A rescue drone's standing platform has two decks held 88 mm apart, and this part ties both of them to a landing leg made of two upright plates whose inner faces are 30 mm apart. With the top of the lower deck as zero, both plates have 6.6 mm holes on the part's upright centre line at 27 and 61 mm, and each deck, 2 mm thick below and 4 mm above, has a 5.5 mm hole on that same line. A hard landing sends up to 1,600 N down through it; the craft works outdoors, and 20 are needed a year.

The part fills a gap of 30 by 88 mm and takes screws in two directions, so a plain block does it. I saw it from 30 by 20 mm flat bar in 6061-T6. The bar's own width spaces the plates, and only the length has to be cut true.

Two 6.6 mm cross holes let M6 bolts run through plate, block and plate. At 1,600 N each of the four shear planes carries 400 N, about 20 MPa on an M6 thread's section. The 20 mm depth leaves 6.7 mm of metal beside those holes.

Each end has an M5 thread 12 mm deep for the deck's screw. Its drill stops at 14.4 mm, 9.3 mm short of the nearest cross hole. All holes are drilled in one jig, and black anodising suits the outdoor use.

CAD program (FreeCAD, mm):

```python
"""Leg block."""

import FreeCAD as App
import Part
from FreeCAD import Vector

X = Vector(1, 0, 0)
Z = Vector(0, 0, 1)
PITCH = {3: 0.5, 4: 0.7, 5: 0.8, 6: 1, 10: 1.5}  # ISO metric coarse
CLEAR = {3: 3.4, 4: 4.5, 5: 5.5, 6: 6.6, 10: 11}  # ISO 273 medium
LEG_GAP = 30
LEG_BLOCK_W = 20
LEG_BLOCK_BOLTS = (27, 61)
STANDOFF_LENGTH = 88


def tapped(at, along, size, depth):
    return [
        Part.makeCylinder((size - PITCH[size]) / 2, depth + 3 * PITCH[size], at, along),
        Part.makeCylinder(size / 2, depth, at, along),
    ]


def drill(part, bores):
    """Drilled and tapped holes in the part."""
    for bore in bores:
        part = part.cut(bore)
    return part


LEG_BLOCK_BORES = [
    *tapped(Vector(0, 0, 0), Z, 5, 12),
    *tapped(Vector(0, 0, STANDOFF_LENGTH), Z * -1, 5, 12),
    *(Part.makeCylinder(CLEAR[6] / 2, LEG_GAP + 3, Vector(LEG_GAP / 2, 0, z), X * -1) for z in LEG_BLOCK_BOLTS),
]

block = Part.makeBox(LEG_GAP, LEG_BLOCK_W, STANDOFF_LENGTH, Vector(-LEG_GAP / 2, -LEG_BLOCK_W / 2, 0))
block = drill(block, LEG_BLOCK_BORES)

result = block
Part.show(result)
```
